- One shaft opens and closes all four poles of a circuit breaker together, turning 45° in some tens of milliseconds. 3,000 a year.
- Datum: middle of its length, x along it.
- Bearings: five plain saddles, 14 mm wide, at x 0, ±115 and ±202, bored to suit with 0.3 mm of play.
- Levers: a pair of mild steel plates for each pole, 12.5 mm between their centres, at x ±57.5 and ±172.5. They must stay fixed to the shaft and in line with each other.
- Drive: at x −57.5. Opening springs: at x 172.5. Also carries a cam (x −10.5) and a flag (x −151).
- Closed, each pole loads the shaft with 5.5 N m (0.52 kN × 10.6 mm).
- Fault peak: 5.6 kN across the shaft at one pole, estimated.
- Room: slots 21 mm wide in two frame plates; the cover's inside at x ±233.
- 10,000 operations, indoors.

Four poles have to move as one, so the shaft must be stiff, and its levers can't be allowed to slip. They are welded on. That calls for a steel that welds readily, and S355 does so while being stronger than plain mild steel.

The diameter is 20 mm, close to the most that the 21 mm slots let through. At a fault peak the worst pole bends the shaft between two bearings: 2.8 kN × 51 mm / 781 mm³ gives 180 MPa, about half of yield. From the driven pole to the farthest one, the contact springs twist it by only about 0.1°.

With no steps or keyways, it needs no turning. A bar is sawn to 420 mm, which covers the outer bearings and 1 mm beyond, and chamfered so that levers slide on. It is ground centreless to 19.96 mm, because the same surface locates the levers and runs in the bearings. Zinc plating follows after welding.

CAD program (OpenSCAD, mm):

```openscad
// Pole shaft.

$fn = 96;

RUN = 0.04;
POLE_SHAFT_D = 20;
POLE_SHAFT_END = 210;
CHAMFER = 1;

// A shaft of diameter d from start to end along z, with both ends chamfered.
module turned(start, end, d, chamfer = 0.4) {
    r = d / 2;
    rotate_extrude()
        polygon([
            [0, start],
            [r - chamfer, start],
            [r, start + chamfer],
            [r, end - chamfer],
            [r - chamfer, end],
            [0, end]
        ]);
}

turned(-POLE_SHAFT_END, POLE_SHAFT_END, POLE_SHAFT_D - RUN, chamfer = CHAMFER);
```
